Twelve upright heat pipe legs bring 180 W to this part, which gives it to a level stream of air along y. The datum is the middle of the cooler's contact face.

1. Legs: 6 mm in diameter, straight from z = 23 to 117.5, soldered in. At y = -16.25, -3.25 and 9.75 they stand at x = -29 and 35; at y = -9.75, 3.25 and 16.25, at x = -35 and 29.
2. A 92 mm fan on each side, centred at z = 76.5, presses corner pads on the planes y = ±32.5. The pads' inner edges are at x = ±33.3. The fans must not slide sideways.
3. Fan clips of 1 mm wire pull towards the fans with 17 N each, from x = ±45.5, y = ±17. Their wires pass in and out 6.75 and 16.75 mm above and below the fan's centre.
4. Hex keys come down at (-47, ±32.6), 3 mm, and (±25, ±30.5), 2.5 mm.
5. 30,000 a year.

Large area at low mass means thin sheet: 36 fins of aluminium 1050, 0.4 mm thick, 95 mm wide, at a pitch of 2.35 mm. A progressive die makes and stacks them, and nickel plating lets solder wet them.

Each leg passes through a drawn collar that ends 0.08 mm short of the next fin; solder wicks into that seam. A 2 mm hole beside each collar admits the paste needle. Folded tabs at the sides and in the front and rear edges set the pitch.

The fan's centre is level with a gap, so the clip wires fall into gaps too. A ledge at y = ±17.5 takes their pull, and a 0.7 mm barb keeps the wire in. Steps 0.6 mm high stand 0.3 mm inside the pads and stop the fans both ways.

The edges stand back to y = ±27.5 between the pads, which clears the 2.5 mm keys. The two left corners are cut 2.4 mm clear of the 3 mm key's axis.

The model, in CadQuery:

```python
"""Fin stack. The origin lies 3 mm below the middle of the cooler's contact face: take 3 from z here for z from that face."""

import math

import cadquery as cq

PIPE_D = 6
PIPE_N = 6
PIPE_PITCH = 6.5
PIPE_SPAN = 64
PIPE_SHIFT = 3
SOLDER = 0.05  # gap round a pipe
GROOVE_R = PIPE_D / 2 + SOLDER
PIPES = [(PIPE_SHIFT * (-1) ** i, (i - (PIPE_N - 1) / 2) * PIPE_PITCH) for i in range(PIPE_N)]
LEGS = [(x + side * PIPE_SPAN / 2, y) for x, y in PIPES for side in (-1, 1)]
FIN_N, FIN_T, FIN_PITCH, FIN_TOP = 36, 0.4, 2.35, 118.5
FIN_X, FIN_Y, HORN_Y, HORN_W = 47.5, 32.5, 35.5, 0.7
TAB_X, TAB_FROM, TAB_TO = 46.3, 3.6, 12.6
NOTCH_X, LEDGE_Y, BARB = 44.5, 17.5, 0.7
BAY_X, BAY_Y = 30, 27.5  # the edge stands back from the fan
LOCK_FROM, LOCK_TO = 20.5, 23.5  # small tabs in the bay
KEY_ROOM, HORN_R = 2.4, 0.3
STOP_W, STOP_H, STOP_PLAY = 1.5, 0.6, 0.3  # a step inside each pad holds the fan both ways
COLLAR_SEAM = 0.08  # a collar ends short of the next fin, and the solder wicks in there
PASTE_D, PASTE_OFF = 2, 5.9  # a hole beside each collar for the solder paste's needle
PASTE_HOLES = [(x + PASTE_OFF, y) for x, y in LEGS]
POSTS = [(-53, 32.6), (51.5, 23)]
OFFSETS = (0, 3, 6)
PAD_IN = 33.3
MARGIN = 1  # the cutter runs past the fin's edge


def tube(outer, inner, z0, z1):
    ring = cq.Workplane("XY", origin=(0, 0, z0)).circle(outer / 2)
    if inner:
        ring = ring.circle(inner / 2)
    return ring.extrude(z1 - z0)


def fin_outline():
    """Corners as (x, y), or (x, y, radius) where a finger meets them."""
    side = [(NOTCH_X, TAB_FROM), (TAB_X, TAB_FROM), (TAB_X, TAB_TO), (NOTCH_X, TAB_TO), (NOTCH_X, LEDGE_Y),
            (TAB_X - 0.5, LEDGE_Y), (TAB_X + 0.1, LEDGE_Y - BARB), (TAB_X + 0.5, LEDGE_Y - BARB), (FIN_X, LEDGE_Y + 3)]  # hook for the fan clip
    horn = [(FIN_X, HORN_Y, HORN_R), (FIN_X - HORN_W, HORN_Y, HORN_R), (FIN_X - HORN_W, FIN_Y)]
    key_x, key_y = -POSTS[0][0] - OFFSETS[-1] - KEY_ROOM, POSTS[0][1] - KEY_ROOM
    relief = [(FIN_X, key_y, HORN_R), (key_x, key_y), (key_x, FIN_Y, HORN_R)]  # lets the key reach the left screws, which come in from x = -53 to -47 when the cooler is set 6 mm off on its socket
    stop = PAD_IN - STOP_PLAY
    face = [(stop, FIN_Y), (stop, FIN_Y + STOP_H), (stop - STOP_W, FIN_Y + STOP_H, HORN_R), (BAY_X, BAY_Y)]
    half = side + horn + face + [(-x, *rest) for x, *rest in reversed(side + relief + face)]
    return half + [(x, -y, *radius) for x, y, *radius in reversed(half)]


outline = cq.Wire.makePolygon([cq.Vector(*corner[:2]) for corner in fin_outline()], close=True)
rounded = [
    min(outline.Vertices(), key=lambda v: math.dist((v.X, v.Y), corner[:2]))
    for corner in fin_outline()
    if len(corner) == 3
]
plate = (
    cq.Sketch()
    .face(outline.fillet2D(HORN_R, rounded))
    .push(LEGS)
    .circle(GROOVE_R, mode="s")
    .reset()
    .push(PASTE_HOLES)
    .circle(PASTE_D / 2, mode="s")
    .reset()
)

# the room under the plate, with the tabs left standing
room = (
    cq.Workplane("XY", origin=(0, 0, -FIN_T))
    .rect(2 * (FIN_X + 5 * MARGIN), 2 * (HORN_Y + 5 * MARGIN))
    .rarray(2 * TAB_X - FIN_T + MARGIN, TAB_FROM + TAB_TO, 2, 2)  # tabs without their locks
    .rect(FIN_T + MARGIN, TAB_TO - TAB_FROM + 2 * MARGIN)
    .rarray(LOCK_FROM + LOCK_TO, 2 * BAY_Y - FIN_T + MARGIN, 2, 2)
    .rect(LOCK_TO - LOCK_FROM, FIN_T + MARGIN)
    .extrude(-FIN_PITCH)
)

# collars, as thick as the strip although drawing thins them
collar = tube(2 * (GROOVE_R + FIN_T), 2 * GROOVE_R, COLLAR_SEAM - FIN_PITCH, 0)
collars = cq.Workplane("XY").pushPoints(LEGS).eachpoint(collar.val())

fin = cq.Workplane("XY").placeSketch(plate).extrude(-FIN_PITCH).cut(room).union(collars)

fins = [fin.solids().val().moved(cq.Location((0, 0, FIN_TOP - i * FIN_PITCH))) for i in range(FIN_N)]
stack = fins[-1].fuse(*fins[:-1]).clean()

result = cq.Workplane(obj=stack)
```
